A brass pushrod, 1.6 mm thick, works the diving planes of a model submarine through a pin on a swinging lever. We need the end piece between rod and pin, ten a year, for use under water.

The lever's pivot lies 17 mm below the rod's axis and square to it. The pin stands 11 mm above the pivot and swings ±25°. It carries a 2.8 mm sleeve, which runs from 0.2 mm outboard of the rod's axis to a retaining flange 2.1 mm inboard of it. The rod's end is 21 mm ahead of the pin and moves only lengthwise.

The force reaches 11 N pushing, at the ends of travel. A 15 mm pipe runs parallel to the rod, centred 17 mm below and 8 mm inboard. From 8 mm ahead of the pivot, another lever sweeps beneath the rod, up to 12 mm above the pivot's height.

The pin moves on an arc but the rod only lengthwise, so the pin runs in an upright slot. Its height changes by 11 × (1 − cos 25°) = 1.0 mm, and the slot, 5.2 × 2.9 mm, allows 2.4 mm. Across the slot the sleeve has 0.1 mm of play, which keeps the planes from fluttering. That fit is why the head is milled.

The plate is 1.8 mm thick, so it floats between the lever and the pin's flange. It stays high over the other lever and drops only near the pin, where the slot is centred 6.5 mm under the rod.

That offset bends the arm. At 11 N its 3.7 × 1.8 mm section sees about 26 MPa, side offset included, and ABS yields near 40. At the front a block 7 mm long and 3.7 mm thick has a 1.7 mm hole, 5 mm deep, into which the rod is glued.

The part in CadQuery (millimetres):

```python
"""Planes rod head. It reaches aft from the rod and down to the planes' horn.

The origin is on the rod's axis, straight above the pin at mid-travel; X points ahead, Y up and Z outboard.
"""

from math import cos, radians
import cadquery as cq

RUDDER_X, PLANES_X = 438, 453
PLANES_SWING = 25
ROD_HOLE = 1.7
ROD_Y = 8
ROD_Z = 17
PLANES_HORN_R = 11
SLEEVE_L = 2.3
HEAD_T, HEAD_W, HEAD_SLOT, HEAD_SOCKET, HEAD_BLOCK, HEAD_L = 1.8, 5.6, (5.2, 2.9), (3.7, 5), 7, 11
HEAD_FLOAT = (SLEEVE_L - HEAD_T) / 2
YOKE_IN = 8.2
YOKE_FILLET = 1.1
PLANES_HEAD_L = HEAD_L + PLANES_X - RUDDER_X  # from the pin to the front face: 21 to the rod's end, and 5 of socket
PLANES_EYE = PLANES_HORN_R * (1 + cos(radians(PLANES_SWING))) / 2 - ROD_Z
PLANES_HEAD = (YOKE_IN - HEAD_FLOAT - HEAD_T - ROD_Y, PLANES_HEAD_L, PLANES_EYE,
               [(12, HEAD_SOCKET[0] / 2), (7, 0.8), (-1, PLANES_EYE + 3), (2, PLANES_EYE + 1.5), (5, -3.8), (12, -HEAD_SOCKET[0] / 2)])


def head_outline(length, eye_y, arm):
    """The rod's line is X; the slot lies across it at x = 0."""
    half = HEAD_SOCKET[0] / 2
    eye = (
        cq.Workplane("XY")
        .center(0, eye_y)
        .slot2D(HEAD_SLOT[0] + HEAD_W - HEAD_SLOT[1], HEAD_W, 90)
        .extrude(half)
    )
    blank = eye.union(
        cq.Workplane("XY").polyline([(length, -half), (length, half), *arm]).close().extrude(half)
    )
    outer = blank.faces("<Z").val().outerWire()
    return outer.offset2D(YOKE_FILLET, "intersection")[0].offset2D(-YOKE_FILLET, "arc")[0]


def rod_head(floor, length, eye_y, arm):
    """A slotted plate on z = floor, with a block that the rod is glued into."""
    half = HEAD_SOCKET[0] / 2
    slot = cq.Workplane("XY").center(0, eye_y).slot2D(*HEAD_SLOT, 90).extrude(half, both=True)
    above_plate = (
        cq.Workplane("XY")
        .box(2 * length, 2 * length, length, centered=(False, True, False))
        .translate((-length - HEAD_BLOCK, 0, floor + HEAD_T))
    )
    return (
        cq.Workplane("XY")
        .add(head_outline(length, eye_y, arm))
        .toPending()
        .extrude(half, both=True)
        .cut(slot)
        .cut(above_plate)
        .copyWorkplane(cq.Workplane("YZ", origin=(length, 0, 0)))
        .cskHole(ROD_HOLE, ROD_HOLE + 0.6, 90, depth=HEAD_SOCKET[1])
    )


result = rod_head(*PLANES_HEAD)
```
